Function: carry upright plastic tubes, 29 mm in diameter, over a flat table from station to station in twelve equal steps. Datum: the wheel's axis and its underside, which lies 25 mm above the table.

- Tube centres run on a 220 mm radius. A fixed guide at radius 235 closes the path outside.
- Seat: a hub with a 79.8 mm pilot, 30 high; six M8 threads on a 120 mm circle from 0 degrees; a 6 mm dowel on that circle at 30 degrees.
- A clamp 52 mm wide closes over the rim. Its underside is at height 23 and it comes in to radius 215.5.
- A fixed stripper lies over the wheel at height 42, inward to about radius 187.
- Each step takes 0.48 s. A jam puts up to 136 N on one pocket, and the clamp presses 150 N inward.
- Splashes of watery liquid; tubes must not be scratched.
- 40 a year; other tube sizes may follow.

Quick steps call for low inertia and the tubes for a soft, slippery edge. Acetal gives both: a full disc of this size weighs 9.5 kg, against 18 kg in aluminium. The wheel is faced to 40 mm, 2 mm under the stripper, and routed from stress-relieved plate, so another tube size needs only another program.

Twelve slots 29.5 mm wide end in a half round centred on radius 220, which leaves a tube 0.5 mm of play. The rim is 464 mm across. It reaches 12 mm past the tube's centre and stays 3 mm off the guide. Its corners are rounded to 3 mm.

Outside radius 214 the top is lowered by 20 mm. The clamp then passes 3 mm above the rim and, at full stroke, stops 1.5 mm short of the step. The bottom of each pocket keeps its full height, where the clamp's 150 N arrives.

The model, in FreeCAD:

```python
"""Star wheel."""

import math
import FreeCAD as App
import Part
from FreeCAD import Vector

CLEAR = {3: 3.4, 4: 4.5, 5: 5.5, 6: 6.6, 8: 9, 10: 11}
POCKETS = 12
POCKET_R = 220
POCKET_W = 29.5
WHEEL_D = 464
WHEEL_T = 40
REBATE_R, REBATE_DEPTH = 214, 20  # the rim is lowered, so that the clamp's vee reaches round a tube
HUB_PILOT = 80
HUB_PCD = 120
DOWEL_D = 6
DOWEL_ANGLE = 30


def polar(r, angle):
    return (r * math.cos(math.radians(angle)), r * math.sin(math.radians(angle)))


def circle_of(pcd, count, start=45):
    return [polar(pcd / 2, start + k * 360 / count) for k in range(count)]


def holes(d, places):
    return [Part.makeCylinder(d / 2, WHEEL_T, Vector(x, y, 0)) for x, y in places]


wheel = Part.makeCylinder(WHEEL_D / 2, WHEEL_T)

# round-bottomed pocket, open at the rim
low = Vector(POCKET_R, -POCKET_W / 2, 0)
high = Vector(POCKET_R, POCKET_W / 2, 0)
out = Vector(POCKET_W, 0, 0)
pocket_wire = Part.Wire([
    Part.Arc(high, Vector(POCKET_R - POCKET_W / 2, 0, 0), low).toShape(),
    Part.LineSegment(low, low + out).toShape(),
    Part.LineSegment(low + out, high + out).toShape(),
    Part.LineSegment(high + out, high).toShape(),
])
pocket = Part.Face(pocket_wire).extrude(Vector(0, 0, WHEEL_T))
wheel = wheel.cut([pocket.rotated(Vector(0, 0, 0), Vector(0, 0, 1), k * 360 / POCKETS) for k in range(POCKETS)])

# upright edges where the pockets meet the rim
corners = [e for e in wheel.Edges if abs(math.hypot(e.CenterOfMass.x, e.CenterOfMass.y) - WHEEL_D / 2) < 0.01]
wheel = wheel.makeFillet(3, corners)

rebate_base = Vector(0, 0, WHEEL_T - REBATE_DEPTH)
rebate = Part.makeCylinder(WHEEL_D, REBATE_DEPTH, rebate_base).cut(
    Part.makeCylinder(REBATE_R, REBATE_DEPTH, rebate_base))
wheel = wheel.cut(rebate)

wheel = wheel.cut(
    holes(HUB_PILOT, [(0, 0)])
    + holes(CLEAR[8], circle_of(HUB_PCD, 6, 0))
    + holes(DOWEL_D + 0.1, [polar(HUB_PCD / 2, DOWEL_ANGLE)])
)

result = wheel.removeSplitter()
Part.show(result)
```
